This is the lower chassis of a 90 g four-rotor camera drone. Origin on the ground under the centre, z up, nose toward -y.
- Shield four 40 mm propellers at (±26.5, ±26.5) from the side; the blades sweep z = 17.2 to 20.0.
- Carry a flat plate with its underside at z = 29.5. Four 1.6 mm thread-forming screws come down through it, on the x and y axes 18 mm from the centre, and end at z = 19.
- Round these screws, seat 6.2 mm long sleeves that reach up to the plate. They carry a 30.4 mm square board, turned 45 degrees, whose USB socket must be reachable from below.
- Hold a battery of 63 x 16 x 12 mm, swelling to 13, slid in from the rear by hand; foam pads of 16 x 9 x 3 mm are available.
- Anchor two 1.8 mm battery leads at the rear, at x = ±3.2, z = 27.4.
- Survive wall hits at 3 m/s, and landings.
- 300 a year.

Rings, posts and battery bay all have to hold their places to each other, so I make them one piece. Sintered PA12 is tough and needs no supports under the rings or inside the bay, and 300 a year wouldn't repay a mould this complex.

Each ring is a venturi from z = 14.5 to 20.6, with a throat radius of 21.4 mm and a wall of about 1.5 mm. That leaves about 1.5 mm at the blade tips. Arches tie the rings outside; a floor with four 5 mm spines ties them inside.

Posts 9 mm wide bear on the plate; the rear one narrows to 4.6 mm at its top, so that the leads can pass. The 4 mm bosses end at z = 23.3, so a 6.2 mm sleeve just reaches the plate.

The bay is 18 mm wide and 13.5 mm high. Seats 1 mm deep leave 2 mm for each 3 mm pad, which grips the pack. A keel takes landings, and a stop ends the pack's travel. A 13 mm hole through the empty bay reaches the USB socket. The rear post carries a saddle for the leads' tie.

The part in FreeCAD (millimetres):

```python
"""Guard."""

import math
import FreeCAD as App
import Part
from FreeCAD import Vector

ARM = 26.5  # each motor axis from the centre, along x and y
PLATE_TOP, PLATE_T = 31, 1.5
PLATE_UNDER = PLATE_TOP - PLATE_T
STACK = 25.5  # standard 25.5 mm board pattern
CORNER = STACK / math.sqrt(2)  # the flight board is turned 45 degrees, so its holes lie on the axes
RING_IN = [(22.9, 14.5), (21.4, 17.1), (23.5, 20.6)]
RING_OUT = [(24.5, 15.2), (22.9, 17.2), (24.9, 19.8)]
RING_R, RING_FOOT, RING_TOP = RING_OUT[2][0], RING_IN[0][1], RING_IN[2][1]
ARCH_X, ARCH_W, ARCH_H, ARCH_SPAN, ARCH_BLEND = 44.2, 1.6, 2.2, 14, 0.8
POST_X, POST_T, POST_W, POST_FOOT = 21, 1.8, 9, 18.2
FLOOR_Z, FLOOR_T, FLOOR_R, FLOOR_HOLE = RING_FOOT, 1.1, 15.5, 13  # the floor between the rings
BOSS_D, PILOT_D, PILOT_DEPTH, SPINE_W, SPINE_END = 4, 1.3, 6, 5, 27.5
BATTERY, BATTERY_Y = (16, 63, 12), -3.5
BAY_L, BAY_W, BAY_WALL, BAY_FLOOR, BAY_MOUTH = 20, 18, 2.1, 1, 1.2  # 13.5 high inside, for a swollen pack of 13
KEEL_W, STOP_W, STOP_T = 6, 10, 1.6  # a skid under the pack, and the stop at its front end
BATTERY_PAD = (3, 16, 9)  # foam in each side wall, at its free size; the battery squeezes it by a third
PAD_SUNK = 1
LEAD_D, LEAD_X, LEAD_Z = 1.8, 3.2, 27.4  # the battery leads, where they pass the rear post
SADDLE_T = 1.4
SADDLE_END = 28.6
BOARD_Z = 24.8
GROMMET_FOOT = 1.5
BOSS_TOP = BOARD_Z - GROMMET_FOOT
PRINT_PLAY = 0.5  # across a pocket that takes a bought part

X, Y, Z = Vector(1, 0, 0), Vector(0, 1, 0), Vector(0, 0, 1)


def both_sides(half):
    return half + [(-x, *rest) for x, *rest in reversed(half)]


def on_motors(shape):
    return [shape.translated(Vector(x, y, 0)) for x in (-ARM, ARM) for y in (-ARM, ARM)]


def four_turns(shape):
    return [shape.rotated(Vector(0, 0, 0), Z, angle) for angle in (0, 90, 180, 270)]


def prism(points, direction):
    return Part.Face(Part.makePolygon(points + [points[0]])).extrude(direction)


def rounded_box(length, width, height, corner, axis, radius):
    """A box with its four edges along axis rounded."""
    box = Part.makeBox(length, width, height, corner)
    edges = [e for e in box.Edges if abs(e.tangentAt(e.FirstParameter).dot(axis)) > 0.9]
    return box.makeFillet(radius, edges)


def countersunk(radius, sink_radius, depth, point, direction):
    """Cutter for a hole with a 90 degree countersink at point."""
    hole = Part.makeCylinder(radius, depth, point, direction)
    return hole.fuse(Part.makeCone(sink_radius, radius, sink_radius - radius, point, direction))


def toward(centre, point, radius):
    """The point at radius from centre, on the way to point."""
    return centre + (point - centre).normalize() * radius


ring_in = [Vector(x, 0, z) for x, z in RING_IN]
ring_out = [Vector(x, 0, z) for x, z in RING_OUT]
lip = Vector(RING_R, 0, RING_TOP)
foot = Vector(RING_OUT[0][0], 0, RING_FOOT)
profile = Part.Wire([
    Part.Arc(*ring_in).toShape(),
    Part.LineSegment(ring_in[2], lip).toShape(),
    Part.LineSegment(lip, ring_out[2]).toShape(),
    Part.Arc(*reversed(ring_out)).toShape(),
    Part.LineSegment(ring_out[0], foot).toShape(),
    Part.LineSegment(foot, ring_in[0]).toShape(),
])
ring = Part.Face(profile).revolve(Vector(0, 0, 0), Z, 360)
rings = on_motors(ring)

# An arch ties each pair of rings on the outside, and blends into their lips
rise = ARM + math.sqrt((RING_R - 0.3) ** 2 - (ARM - ARCH_SPAN) ** 2) - ARCH_X
arch_r = (ARCH_SPAN ** 2 + rise ** 2) / (2 * rise)
arch_z = RING_TOP - ARCH_H
arch_centre = Vector(ARCH_X + arch_r, 0, arch_z)
arch = Part.makeCylinder(arch_r + ARCH_W, ARCH_H, arch_centre)
arch = arch.cut(Part.makeCylinder(arch_r, ARCH_H, arch_centre))
arch = arch.common(Part.makeBox(2 * ARM, 2 * ARCH_SPAN, ARCH_H, Vector(0, -ARCH_SPAN, arch_z)))
arch = arch.cut(on_motors(Part.makeCylinder(RING_IN[2][0] + 0.1, ARCH_H, Vector(0, 0, arch_z))))
guard = rings[0].fuse(rings[1:] + four_turns(arch))

# The blend arc touches the ring's lip and the inner side of the arch
lip_z = RING_OUT[2][1]
motor = Vector(ARM, ARM, lip_z)
bend = Vector(ARCH_X + arch_r, 0, lip_z)
span = (bend - motor).Length
along = (bend - motor).normalize()
inward = Vector(along.y, -along.x, 0)
from_motor = RING_R + ARCH_BLEND
from_bend = arch_r + ARCH_W + ARCH_BLEND
reach = (span ** 2 + from_motor ** 2 - from_bend ** 2) / (2 * span)
blend = motor + along * reach + inward * math.sqrt(from_motor ** 2 - reach ** 2)
on_ring = toward(motor, blend, RING_R)
on_arch = toward(bend, blend, arch_r + ARCH_W)
in_ring = toward(motor, blend, RING_R - 0.3)
arch_end = Vector(ARCH_X + rise, ARCH_SPAN, lip_z)
half = [
    Part.Arc(arch_end, toward(motor, (arch_end + in_ring) * 0.5, RING_R - 0.3), in_ring).toShape(),
    Part.LineSegment(in_ring, on_ring).toShape(),
    Part.Arc(on_ring, toward(blend, (on_ring + on_arch) * 0.5, ARCH_BLEND), on_arch).toShape(),
]
inner = Part.Arc(on_arch, Vector(ARCH_X - ARCH_W, 0, lip_z), Vector(on_arch.x, -on_arch.y, lip_z)).toShape()
outer = Part.Arc(Vector(arch_end.x, -arch_end.y, lip_z), Vector(ARCH_X, 0, lip_z), arch_end).toShape()
other_half = [e.mirror(Vector(0, 0, 0), Y) for e in reversed(half)]
blended = Part.Face(Part.Wire(half + [inner] + other_half + [outer])).extrude(Vector(0, 0, RING_TOP - lip_z))
guard = guard.fuse(four_turns(blended))

# The floor and its four spines join the rings on the inside
floor_h = FLOOR_T - 0.1
floor = Part.makeCylinder(FLOOR_R, floor_h, Vector(0, 0, FLOOR_Z)).fuse([
    Part.makeBox(2 * SPINE_END, SPINE_W, floor_h, Vector(-SPINE_END, -SPINE_W / 2, FLOOR_Z)),
    Part.makeBox(SPINE_W, 2 * SPINE_END, floor_h, Vector(-SPINE_W / 2, -SPINE_END, FLOOR_Z)),
])
floor = floor.cut(on_motors(Part.makeCylinder(RING_IN[2][0], floor_h, Vector(0, 0, FLOOR_Z))))
guard = guard.fuse(floor.removeSplitter())

# Posts bear on the plate; the bosses inside them carry the flight board
post_foot = Part.makeBox(POST_T, POST_W, POST_FOOT - FLOOR_Z, Vector(POST_X, -POST_W / 2, FLOOR_Z))
post_foot = post_foot.cut(on_motors(Part.makeCylinder(RING_IN[2][0] - 0.2, POST_FOOT - FLOOR_Z, Vector(0, 0, FLOOR_Z))))
guard = guard.fuse(four_turns(post_foot))
post = rounded_box(POST_T, POST_W, PLATE_UNDER - POST_FOOT, Vector(POST_X, -POST_W / 2, POST_FOOT), Z, 0.5)
guard = guard.fuse(four_turns(post))
boss = Part.makeCylinder(BOSS_D / 2, BOSS_TOP - FLOOR_Z, Vector(CORNER, 0, FLOOR_Z))
web = Part.makeBox(POST_X - CORNER + 0.2, POST_T, BOSS_TOP - FLOOR_Z - 0.5, Vector(CORNER, -POST_T / 2, FLOOR_Z))
guard = guard.fuse(four_turns(boss.fuse(web)))
pilot = countersunk(PILOT_D / 2, PILOT_D / 2 + 0.3, PILOT_DEPTH, Vector(CORNER, 0, BOSS_TOP), -Z)
guard = guard.cut(four_turns(pilot))

# The battery leads pass over the rear post's shoulders and are tied to a saddle, whose lip keeps the tie on
seat = LEAD_Z - LEAD_D / 2
saddle_w = 2 * LEAD_X + LEAD_D
saddle_y = POST_X + POST_T / 2
saddle = rounded_box(saddle_w, SADDLE_END - saddle_y, SADDLE_T + LEAD_D - 0.3,
                     Vector(-saddle_w / 2, saddle_y, seat - SADDLE_T), Y, 0.6)
tie_w = 2 * LEAD_X - LEAD_D
tie_lip = Part.makeBox(tie_w, 1, 2, Vector(-tie_w / 2, SADDLE_END - 1, seat - SADDLE_T - 1))
guard = guard.fuse([saddle, tie_lip])
grooves = [
    rounded_box(2 * LEAD_D, SADDLE_END - POST_X + 0.2, 3 * LEAD_D, Vector(x - LEAD_D, POST_X - 0.2, seat), Y, 0.8)
    for x in (-saddle_w / 2, saddle_w / 2)
]
guard = guard.cut(grooves)

# The battery bay: a sleeve with bevelled mouths and a seat for each pad
height = FLOOR_Z - BAY_FLOOR
bay_out = BAY_W + 2 * BAY_WALL
sleeve = rounded_box(bay_out, BAY_L, FLOOR_Z + FLOOR_T, Vector(-bay_out / 2, -BAY_L / 2, 0), Y, 1.5)
guard = guard.fuse(sleeve)
mouth = [(BAY_W / 2 + BAY_MOUTH, BAY_L / 2), (BAY_W / 2, BAY_L / 2 - BAY_MOUTH)]
outline = both_sides([(x, -y) for x, y in mouth] + mouth[::-1])
guard = guard.cut(prism([Vector(x, y, BAY_FLOOR) for x, y in outline], Vector(0, 0, height)))
pad_l, pad_w, pad_h = BAY_W + 2 * PAD_SUNK, BATTERY_PAD[1] + PRINT_PLAY, BATTERY_PAD[2] + PRINT_PLAY
guard = guard.cut(Part.makeBox(pad_l, pad_w, pad_h,
                               Vector(-pad_l / 2, -pad_w / 2, BAY_FLOOR + BATTERY[2] / 2 - pad_h / 2)))

# A keel takes the landings and leads the pack in; the front spine runs on to the stop
nose, tail = BATTERY_Y - BATTERY[1] / 2, BATTERY_Y + BATTERY[1] / 2
side = [(nose, 0), (tail, 0), (tail, BAY_FLOOR - 0.4), (tail - 1, BAY_FLOOR), (nose, BAY_FLOOR)]
keel = prism([Vector(-KEEL_W / 2, y, z) for y, z in side], Vector(KEEL_W, 0, 0))
front = both_sides([(KEEL_W / 2, 0), (STOP_W / 2, FLOOR_Z), (STOP_W / 2, FLOOR_Z + FLOOR_T)])
stop = prism([Vector(x, nose, z) for x, z in front], Vector(0, -STOP_T, 0))
spine = Part.makeBox(SPINE_W, -nose - SPINE_END, FLOOR_T - 0.1, Vector(-SPINE_W / 2, nose, FLOOR_Z))
guard = guard.fuse([keel, stop, spine]).removeSplitter()

# A way through the empty bay to the flight board's USB socket, with no sharp edge toward the pack
guard = guard.cut([
    countersunk(FLOOR_HOLE / 2, FLOOR_HOLE / 2 + 0.4, FLOOR_T + 0.1, Vector(0, 0, BAY_FLOOR), -Z),
    countersunk(FLOOR_HOLE / 2, FLOOR_HOLE / 2 + 0.4, FLOOR_T + 0.1, Vector(0, 0, FLOOR_Z), Z),
])

result = guard.removeSplitter()
Part.show(result)
```
